An underwater vehicle of 1,200 kg stands on two keel tubes. At the stern each keel tube stops short, and I need the sloping member that joins it to the corner post above, so that the tail clears the deck edge.

Measure forward from the post's stern face and up from the floor. The keel tube is 50 mm square; its axis is 25 mm up and ends 247 mm forward, where its end is cut 20° off square. The post, also 50 mm square, has its foot at 200 mm. A 50 mm side rail butts against the post's forward face, its underside also at 200 mm. The keel tube's wall is 5 mm, the post's and the rail's 3 mm. Keel tube and post are open at these ends and have flood holes of their own; the rail has a 7 mm one through its underside, 12 mm forward of the post.

Take a quarter of the weight, 2.9 kN, down through the post, as if nothing else shared it. It works in sea water to 3,000 m and must trap neither air nor water. Sixteen a year.

The keel tube's 20° end is half of a 40° bend, so this member climbs at 40°. I saw it from 50 × 50 × 5 mm tube in 6061-T6, which matches the keel tube and welds to it and to the 3 mm walls of post and rail.

Its centreline is 272 mm long. The lower end is mitred 20° to meet the keel tube. The upper end is cut 50° off square, which makes it level. That slanting cut is 50 / sin 40° = 78 mm long: the post covers 50 mm of it and the side rail the other 28 mm, so none of it is left open to the outside.

The post's centre stands 222 mm aft of the keel tube's end. The bending is 2.9 kN × 222 mm = 0.65 kN m, which gives 53 MPa in the full section and under 60 MPa at the drain hole. The alloy keeps about 110 MPa beside a weld.

A 7 mm hole through both walls near each end lets the tube flood. Alone, these holes would leave 9 mm of air under the level cut and 16 mm of water at the mitre. The air goes on into the open post and the rail's hole, the water into the keel tube, and both leave by those tubes' own holes; so neither end may be plated over. Paint follows welding.

The part in OpenSCAD (millimetres):

```openscad
// Rake, drawn level along x about its own middle. Fitted, it climbs 40 degrees toward the stern, with the -x end on the keel tube and the +x end under the post.

$fn = 96;
eps = 0.01;

TUBE = 50;
FLOOD_HOLE = 7;
FLOOD_AT = 12;
WALL = 5;
SKID_H = 200;
KEEL_Z = TUBE / 2;
RAKE = 40;
RAKE_L = (SKID_H - KEEL_Z) / sin(RAKE);

half = RAKE_L / 2;
start = tan(RAKE / 2) * TUBE / 2;
end = tan(RAKE - 90) * TUBE / 2;

module blank() {
    rotate([90, 0, 0])
        linear_extrude(TUBE, center = true)
            polygon([
                [-half - start, -TUBE / 2],
                [half - end, -TUBE / 2],
                [half + end, TUBE / 2],
                [-half + start, TUBE / 2]
            ]);
}

module flood_holes() {
    for (x = [-(half - abs(start) - FLOOD_AT), half - abs(end) - FLOOD_AT])
        translate([x, 0, 0])
            cylinder(d = FLOOD_HOLE, h = TUBE + 2 * eps, center = true);
}

difference() {
    blank();
    cube([2 * RAKE_L, TUBE - 2 * WALL, TUBE - 2 * WALL], center = true);
    flood_holes();
}
```
